A toothed belt runs open at the left end of our benchtop coater, at up to 4.5 m/s and within an operator's reach. It needs a guard.

The belt drive stands on an upright plate. Count x outward from that plate's face, y to the rear from the ball screw, and z up from the deck. The plate reaches from y -67.5 to 152.5 and from z 0 to 74. Two pulleys with 32 mm flanges turn at y 0 and y 111, both at z 35, and reach out to x 23; the rear one can shift by 2 mm. Four pillars with M4 threads end at x 30, at y -45 and 55.5, z 10 and 64.

The deck ends at x 40, and the hot table passes over at z 88. The guard bears no load beyond a hand leaning on it. It comes off when the belt is tightened. Volume: 60 a year.

No finger may reach the belt from any side, so the guard is a closed pan that matches the plate behind it: 220 mm long and 73.4 mm high, which keeps it 0.3 mm off the deck.

At 60 a year a drawn or moulded hood would not repay its tool. I cut the pan from 1.52 mm DC01 by laser, fold up four walls and powder coat it. The corners need no weld: past the bends the long walls run the full length and the short ones fit between them with 0.5 mm of play. Only small reliefs of about 3.5 mm stay open at the bends.

Its floor rests on the pillars, 30 mm from the plate and 7 mm clear of the pulleys. The rim stops 0.3 mm short of the plate. If it touched first, the screws would bend the floor instead of seating it. With its screw heads the guard still ends inside the deck's edge. Four 4.5 mm holes take the screws.

CAD program (CadQuery, mm):

```python
"""Belt guard. A folded pan that opens toward +x, its rim 0.3 short of the plate's face on x = 0 and its middle on the x axis.

Here x points in toward the plate, against the brief's x; the origin lies at the brief's x 0, y 42.5, z 37.
"""

import cadquery as cq

CLEARANCE = {3: 3.4, 4: 4.5, 5: 5.5, 6: 6.6, 8: 9}
SHEET = 1.52  # thickness; bends have this radius inside
BELT_PITCH = 3
PULLEY_TEETH = 30
BED_W = 135
DRIVE_PLATE_W, DRIVE_PLATE_H = 220, 74
DRIVE_PLATE_Y = (DRIVE_PLATE_W - BED_W) / 2
BED_BELT_TEETH = 104
BED_MOTOR_Y = (BED_BELT_TEETH - PULLEY_TEETH) * BELT_PITCH / 2
GUARD_PILLAR, GUARD_SCREWS = 30, ((-45, BED_MOTOR_Y / 2), (10, DRIVE_PLATE_H - 10))

deep, y, z = GUARD_PILLAR + SHEET, DRIVE_PLATE_W / 2, DRIVE_PLATE_H / 2 - 0.3
rim, relief = -0.3, 2 * SHEET + 0.5


def rounded(floor, width, height, bends, radius):
    """A block from the floor to the rim, with its floor edges along bends rounded."""
    return (
        cq.Workplane("XY", origin=(floor, 0, 0))
        .box(rim - floor, width, height, centered=(False, True, True))
        .edges(f"<X and {bends}")
        .fillet(radius)
    )


long_sides = rounded(-deep, 2 * (y - relief), 2 * z, "|Y", 2 * SHEET).cut(
    rounded(SHEET - deep, 2 * (y - relief), 2 * (z - SHEET), "|Y", SHEET)
)
short_sides = rounded(-deep, 2 * y, 2 * (z - relief), "|Z", 2 * SHEET).cut(
    rounded(SHEET - deep, 2 * (y - SHEET), 2 * (z - relief), "|Z", SHEET)
)

# past the bends the flanges widen to close the corners
flanges = cq.Workplane("YZ", origin=(relief - deep, 0, 0))
long_flanges = (
    flanges.pushPoints([(0, side * (z - SHEET / 2)) for side in (-1, 1)])
    .rect(2 * y, SHEET)
    .extrude(rim - relief + deep)
)
short_flanges = (
    flanges.pushPoints([(side * (y - SHEET / 2), 0) for side in (-1, 1)])
    .rect(SHEET, 2 * (z - SHEET - 0.5))
    .extrude(rim - relief + deep)
)

screw_holes = (
    cq.Workplane("YZ", origin=(-deep, -DRIVE_PLATE_Y, -DRIVE_PLATE_H / 2))
    .pushPoints([(u, v) for u in GUARD_SCREWS[0] for v in GUARD_SCREWS[1]])
    .circle(CLEARANCE[4] / 2)
    .extrude(SHEET)
)

guard = (
    long_sides.union(short_sides)
    .union(long_flanges)
    .union(short_flanges)
    .cut(screw_holes)
)

result = guard
```
